When ear tag pliers have joined a tag, a spring pulls the pin back out of it. Something on the lever must keep the male tag from coming up with the pin.

- It fits under a 23 mm wide drive plate. Datum: the plate's bend line, on the underside of its rear flat. The front flat bends down 23° from there.
- Two M3 screws, 8.5 and 21.5 mm behind the datum, already hold the plate and can hold this part too.
- At the moment of release the male tag's disc, 28 to 30 mm across, has its centre 2.5 mm ahead of the datum and 6.7 mm below it. The disc falls 13° forward from the rear flat's plane.
- A cross bar 13.2 mm long shoots up along the pin, and must pass.
- Pull to resist: at most 24 N.
- Mud and disinfectant. 20,000 a year.

The tag has to be held on both sides of the rising bar, so this is a fork: a flat foot under the existing screws and two prongs reaching down to the disc. One sheet does it, from a progressive die.

The slot is 15.2 mm wide, which clears the bar by 1 mm at each end and leaves prongs of 3.9 mm. They bend down 36° and run 13 mm, so at release their tips stand about 0.1 mm above the disc, some 8 mm ahead of the pin. The tag is caught at once.

The sheet is 0.8 mm 420 stainless, hardened. With 12 N on each prong the bend sees 12 × 13 / (3.9 × 0.8² / 6), about 375 MPa, which hardened 420 bears easily. The inside bend radius is 2 mm, well over the sheet's thickness, so it forms without cracking. The outer corners are rounded, since ears and gloves touch them.

The model, in OpenSCAD:

```openscad
// Stripper. Holds the male tag down while the pin leaves it.
//
// x runs forward along the foot and z up. The origin is at the plate's bend line,
// in the middle of this sheet's thickness: 0.4 mm below the brief's datum.

$fn = 96;
eps = 0.01;

CORNER = 1.5;
PLATE_ROOT = 26;
PLATE_HALF = 11.5;
WINDOW_W = 15.2;
WINDOW_BACK = 4;
WINDOW_R = 3;
STRIP_T = 0.8;
STRIP_R = 2;
STRIP_BEND = 36;
STRIP_L = 13;
SCREWS = [8.5, 21.5];
SCREW_HOLE = 3.4;

function polar(r, angle) = [r * cos(angle), r * sin(angle)];

// Sheet along x to the origin, then bent down by an angle.
module strip(root, length, bend, thickness, radius, half) {
    t = thickness / 2;
    centre = [-(radius + t) * tan(bend / 2), -(radius + t)];
    tip = polar(length, -bend);
    d = polar(t, 90 - bend);
    steps = 12;

    rotate([90, 0, 0])
        linear_extrude(2 * half, center = true)
            polygon(concat(
                [[-root, t]],
                [for (i = [0 : steps])
                    centre + polar(radius + thickness, 90 - bend * i / steps)],
                [tip + d, tip - d],
                [for (i = [steps : -1 : 0])
                    centre + polar(radius, 90 - bend * i / steps)],
                [[-root, -t]]
            ));
}

module corner() {
    linear_extrude(STRIP_T + 2 * eps, center = true)
        translate([-CORNER, -CORNER])
            difference() {
                square(CORNER + eps);
                circle(CORNER);
            }
}

// The short edges across the sheet at its two ends along x.
module end_corners() {
    for (m = [0, 1])
        mirror([0, m, 0]) {
            translate([-PLATE_ROOT, PLATE_HALF, 0])
                rotate(90)
                    corner();
            rotate([0, STRIP_BEND, 0]) {
                translate([STRIP_L, PLATE_HALF, 0])
                    corner();
                translate([STRIP_L, WINDOW_W / 2, 0])
                    rotate(-90)
                        corner();
            }
        }
}

module screws() {
    for (x = SCREWS)
        translate([-x, 0, 0])
            cylinder(h = 2 * STRIP_L, d = SCREW_HOLE, center = true);
}

module window() {
    translate([STRIP_L - WINDOW_BACK, 0, 0])
        linear_extrude(2 * STRIP_L, center = true)
            offset(r = WINDOW_R)
                offset(delta = -WINDOW_R)
                    square([2 * STRIP_L, WINDOW_W], center = true);
}

difference() {
    strip(PLATE_ROOT, STRIP_L, STRIP_BEND, STRIP_T, STRIP_R, PLATE_HALF);
    screws();
    window();
    end_corners();
}
```
